Base for the work fixture in front of a robot, 500 a year. It carries a raised sanding table in the middle and a place for a casting on each side.

Coordinates in mm from the centre:
- Two feet support the ends. Their tops are 12 mm wide, with M5 threads 13 mm deep at x = ±284, y = ±85.
- Four posts for the sanding table stand at x = -49 and 39, y = -89 and 67. Each has an M5 stud 9 mm long.
- Each casting rests on three pins with the same stud, on a 64 mm radius about x = ±194, y = 8, the first of them toward +y.

The sander presses on the table with up to 50 N, and a casting weighs 0.9 kg. The middle should give less than 0.3 mm under the sander. Abrasive dust falls on everything.

Flatness matters more than strength here, since posts and pins take their height from the top face. I use 6061 tooling plate, which comes flat, saw it to 580 x 215 mm, then drill, tap and polish it.

At 10 mm thick the studs screw in fully and stay 1 mm short of the underside. The free span between the feet is 556 mm; 50 N in the middle bends the plate 0.14 mm.

At the ends, 5.2 mm counterbores sink the M5 heads. They leave 4.8 mm under the head, so a 16 mm screw reaches 11.2 mm into the foot. The screws sit 6 mm from the edge because the feet are only 12 mm wide. That leaves 1.25 mm of wall beside each counterbore, which carries no load.

All stud threads go right through, so they can be tapped in one pass and dust can be blown out.

The part in build123d (millimetres):

```python
"""Fixture plate."""

import math
from typing import NamedTuple
from build123d import *

PITCH = {2: 0.4, 2.5: 0.45, 3: 0.5, 4: 0.7, 5: 0.8, 6: 1, 8: 1.25}
CLEARANCE = {2: 2.4, 2.5: 2.9, 3: 3.4, 4: 4.5, 5: 5.5, 6: 6.6, 8: 9}
HEAD_SINK = 0.15
FIXTURE_PLATE = (580, 215, 10)
FIXTURE_FOOT = (30, 58, 12)
STAGE_AT = (-5, -11)
STAGE_POSTS = (88, 156)
REST_X = 194
REST_Y = 8
REST_CIRCLE = 64
FIXTURE_SCREW_Y = 85
UP = (Align.CENTER, Align.CENTER, Align.MIN)
DOWN = (Align.CENTER, Align.CENTER, Align.MAX)


class Arc(NamedTuple):
    """In an outline: the next corner is reached on an arc through this point."""

    x: float
    y: float


def broken(corners):
    """An outline in which each corner (x, y, c) has a chamfer of c."""
    points = []
    for k, corner in enumerate(corners):
        if len(corner) == 2:
            points.append(corner)
            continue
        here = Vector(*corner[:2])
        for other in (corners[k - 1], corners[(k + 1) % len(corners)]):
            cut = here + (Vector(*other[:2]) - here).normalized() * corner[2]
            points.append((cut.X, cut.Y))
    return points


def outline(corners, plane=Plane.XZ):
    """A closed sketch of lines and arcs; on Plane.XZ it is the half section (radius, z) of a round piece."""
    points = broken(corners)
    with BuildSketch(plane) as sketch:
        with BuildLine():
            for a, b, c in zip(points, points[1:] + points[:1], points[2:] + points[:2]):
                if isinstance(b, Arc):
                    ThreePointArc(a, tuple(b), c)
                elif not isinstance(a, Arc):
                    Line(a, b)
        make_face()
    return sketch.sketch


def circle_of(count, radius, z, start=0, turn=Rot()):
    return [Rot(0, 0, start + 360 * k / count) * Pos(radius, 0, z) * turn for k in range(count)]


def grid(dx, dy, z, x0=0, y0=0):
    return [Pos(x0 + x * dx / 2, y0 + y * dy / 2, z) for y in (-1, 1) for x in (-1, 1)]


class Holes(NamedTuple):
    """Like holes, each drilled along -z of its place."""

    places: list
    d: float
    depth: float
    kind: str = "drilled"  # or tapped, reamed, flat
    blind: bool = False
    counterbore: tuple = ()
    pitch: float = 0
    countersink: float = 0

    @property
    def lead(self):
        return self.pitch or PITCH[self.d]

    @property
    def pilot(self):
        """The drill's diameter, and how deep its full diameter goes."""
        if self.kind == "tapped":
            return round((self.d - self.lead) * 20) / 20, self.depth + 2 * self.lead * self.blind
        return (self.d - 0.2, self.depth + self.blind) if self.kind == "reamed" else (self.d, self.depth)

    @property
    def seats(self):
        """Where the screws' heads bear."""
        return [place * Pos(0, 0, -self.counterbore[1] if self.counterbore else -HEAD_SINK if self.countersink else 0) for place in self.places]


def drill(*patterns):
    """Cuts hole patterns in the part that is being built."""
    for holes in patterns:
        d, depth = holes.pilot
        with Locations(*[place * Pos(0, 0, 0.01) for place in holes.places]):
            Cylinder(holes.d / 2, holes.depth + (0.01 if holes.blind else 0.3), align=DOWN, mode=Mode.SUBTRACT)
            if holes.counterbore:
                Cylinder(holes.counterbore[0] / 2, holes.counterbore[1] + 0.01, align=DOWN, mode=Mode.SUBTRACT)
            if holes.countersink:
                Cone(0, holes.countersink / 2 + 0.01, holes.countersink / 2 + 0.01, align=DOWN, mode=Mode.SUBTRACT)
            if holes.blind and holes.kind != "flat":
                point = outline([(0, 0), (d / 2, 0), (d / 2, -depth), (0, -depth - d / 2 * math.tan(math.radians(20)))])
                add(Solid.revolve(point.face(), 360, Axis.Z), mode=Mode.SUBTRACT)


FIXTURE_BOLTS = Holes(grid(FIXTURE_PLATE[0] - FIXTURE_FOOT[2], 2 * FIXTURE_SCREW_Y, FIXTURE_PLATE[2]), CLEARANCE[5], FIXTURE_PLATE[2], counterbore=(9.5, 5.2))
REST_TAPS = Holes([Pos(x, REST_Y) * place for x in (-REST_X, REST_X) for place in circle_of(3, REST_CIRCLE, FIXTURE_PLATE[2], 90)], 5, FIXTURE_PLATE[2], "tapped")
POST_TAPS = Holes(grid(*STAGE_POSTS, FIXTURE_PLATE[2], *STAGE_AT), 5, FIXTURE_PLATE[2], "tapped")


def make_slab(size, *patterns):
    with BuildPart() as slab:
        Box(*size, align=UP)
        drill(*patterns)
    return slab.part


result = make_slab(FIXTURE_PLATE, FIXTURE_BOLTS, REST_TAPS, POST_TAPS)
```
